Vibration must not turn a small adjusting screw once a fitter has set it; this part locks the screw by pressing on its head. The head is M5, 8.5 mm across, with a 4 mm hexagon socket that must stay reachable, and stands 1 mm out of a block. On the block, 12 to 14 mm to one side of the screw's axis, is a ledge of the same height, and 7.5 mm to that side is an M3 thread for a countersunk screw. There is room for 6.5 mm outwards from the head, 28 mm across, 7.1 mm above the axis and 7.4 mm below. The gripper line uses 600 a year.

The lock works as a strap: it bears on the screw's head at one point and on the ledge at the other, and an M3 screw between them draws it down. No slit or thread in the strap is needed.

It is 6 mm thick, which uses most of the room outwards. That makes it stiff, and the countersunk head ends flush. At 27.6 x 14 mm it covers both bearing points and stays inside the room given.

A 5 mm hole over the axis passes the 4 mm key, which is 4.6 mm across its corners, yet leaves a ring of the 8.5 mm head to press on. The fitter can thus hold the setting with the key while locking it.

Flat 6061 bar, milled in two set-ups, is ample for the pull of an M3 screw.

The model, in CadQuery:

```python
"""Cam clamp. A strap from the block's ledge to the setting screw's head; the key reaches the head through it."""

import cadquery as cq

SMALL_LEAD_IN = 0.3
CLEAR = {3: 3.4, 5: 5.5, 8: 9, 12: 13.5, 16: 17.5}  # ISO 273, medium
CAM_LOCK_SCREW_HEAD_D = 6.72
CAM_POCKET_W = 28
CAM_H = 14
CAM_R = 1.5
CAM_GAP = 0.2
CAM_CLAMP_T, KEY_HOLE_D, LOCK_SCREW_Y = 6, 5, 7.5
CAM_W = CAM_POCKET_W - 2 * CAM_GAP

clamp = (
    cq.Workplane("XY")
    .box(CAM_CLAMP_T, CAM_W, CAM_H, centered=(False, True, True))
    .edges("|X")
    .fillet(CAM_R)
    .copyWorkplane(cq.Workplane("YZ", origin=(CAM_CLAMP_T, 0, 0)))
    .pushPoints([(0, 0)])
    .cskHole(KEY_HOLE_D, KEY_HOLE_D + 2 * SMALL_LEAD_IN, 90)
    .pushPoints([(LOCK_SCREW_Y, 0)])
    .cskHole(CLEAR[3], CAM_LOCK_SCREW_HEAD_D, 90)
)

result = clamp
```
